The hand lever of a tool changer turns on a 5 mm pin. The changer's aluminium body holds the pin's top end; your part holds the bottom end and stops the lever when it is fully open.

Take the pin's axis and the body's underside as datums. "Inboard" is toward the changer's centre, 54.5 mm away. The lever's underside runs 4.5 mm up. From 15.8 mm inboard outward, the body's underside is recessed by 4.3 mm to take your part. Round the lever's hub the body is open above that too, 17 mm wide and as far as 8.8 mm inboard. The recess has two 8 mm bores, which end 10.8 mm up, 11 mm inboard and 11.65 mm to either side, each with a 5.5 mm screw hole from above. Your part must not stand below the underside.

The lever opens clockwise, seen from above. Open, its stop face lies 2 mm to the right of the pin's axis as you look outward, from 5.9 to 7.8 mm inboard and 4.5 to 7.5 mm up, and pushes to the left. At that height the lever's hub turns with a 4.3 mm radius. An operator may lean on the lever with 150 N, 80 mm from the pin. We build 500 a year.

The stop decides the material. 150 N at 80 mm is 12 N m, and the stop face sits only about 7 mm from the pin, so it takes 1.7 kN. That lands on a patch of roughly 1.5 × 3 mm, some 370 MPa, which would crush aluminium. I use 42CrMo4, milled in one piece with its lug and blackened.

The lug is 3.5 mm wide and 6.5 mm long, 21.5 mm² with its two rounded corners, so shear at its root is about 80 MPa, and it clears the lever's hub by 0.2 mm. The plate is 4.3 mm thick, which leaves the lever the same 0.2 mm.

Two bosses fit the body's 8 mm bores and carry the 12 N m as a couple, 12,000 / 23.3 = 0.5 kN each, so the screws only clamp. The bosses also give the M5 threads 10.3 mm of length. They stop 0.5 mm short of the bores' ends, so that the plate seats first.

CAD program (FreeCAD, mm):

```python
"""Pivot plate. The origin is the changer's centre, level with the body's underside. Z points up; the pin's axis stands at X = 54.5, and inboard is -X."""

import math

import FreeCAD as App
import Part
from FreeCAD import Vector

PLAY = 0.04  # slip and running fits, taken off the shaft
PIN_PRESS = 0.02  # press fit of the pin, taken off its reamed hole
M5 = (5, 0.8)
CHANGER_D = 102
PIVOT_X, PIVOT_D, LOBE_R, LOBE_SPREAD = 54.5, 5, 8, 21
LEVER_Z = 4.5
LEVER_GAP = 0.2
TAIL_H = 3
TAIL_HUB_R = 4.3
TAIL_ROUND = 1.6
LUG_FROM = -2
LUG_TO = 4.5
PIVOT_PLATE_X = 39
PIVOT_SCREW_R = 45
PIVOT_SCREW_ANGLE = 15
PIVOT_BOSS_D = 8
PIVOT_BOSS_Z = 10.3
PIVOT_PLATE_T = LEVER_Z - LEVER_GAP


def polar(r, angle, about=Vector(0, 0, 0)):
    return about + Vector(r * math.cos(math.radians(angle)), r * math.sin(math.radians(angle)), 0)


RIM_R = CHANGER_D / 2
LUG_Z = LEVER_Z + TAIL_H
PIVOT_SCREWS = [polar(PIVOT_SCREW_R, side * PIVOT_SCREW_ANGLE) for side in (-1, 1)]
PIVOT = Vector(PIVOT_X, 0, 0)


def lobe_outline():
    foot = polar(RIM_R, LOBE_SPREAD)
    touch = math.degrees(math.atan2(foot.y, foot.x - PIVOT_X) - math.acos(LOBE_R / (foot - PIVOT).Length))
    nose = [polar(LOBE_R, angle, PIVOT) for angle in (-touch, 0, touch)]
    sides = Part.makePolygon([
        nose[2],
        foot,
        Vector(PIVOT_PLATE_X, foot.y, 0),
        Vector(PIVOT_PLATE_X, -foot.y, 0),
        Vector(foot.x, -foot.y, 0),
        nose[0],
    ])
    return Part.Face(Part.Wire(sides.Edges + [Part.Arc(*nose).toShape()]))


def make_lug():
    width = LOBE_R - TAIL_HUB_R - LEVER_GAP
    lug = Part.makeBox(width, LUG_TO - LUG_FROM, LUG_Z, Vector(PIVOT_X - LOBE_R, LUG_FROM, 0))
    corners = [
        e for e in lug.Edges
        if abs(e.CenterOfMass.z - LUG_Z / 2) < 0.01 and e.CenterOfMass.x > PIVOT_X - LOBE_R + width / 2 + 0.01
        and abs(e.Length - LUG_Z) < 0.01
    ]
    return lug.makeFillet(TAIL_ROUND + 0.1, corners)


plate = lobe_outline().extrude(Vector(0, 0, PIVOT_PLATE_T))
bosses = [Part.makeCylinder((PIVOT_BOSS_D - PLAY) / 2, PIVOT_BOSS_Z, p) for p in PIVOT_SCREWS]
plate = plate.multiFuse([make_lug()] + bosses).removeSplitter()

below = Vector(0, 0, -1)
for p in PIVOT_SCREWS:
    plate = plate.cut(Part.makeCylinder(M5[0] / 2, PIVOT_BOSS_Z + 2, p + below))
plate = plate.cut(Part.makeCylinder((PIVOT_D - PIN_PRESS) / 2, PIVOT_PLATE_T + 2, PIVOT + below))

result = plate
Part.show(result)
```
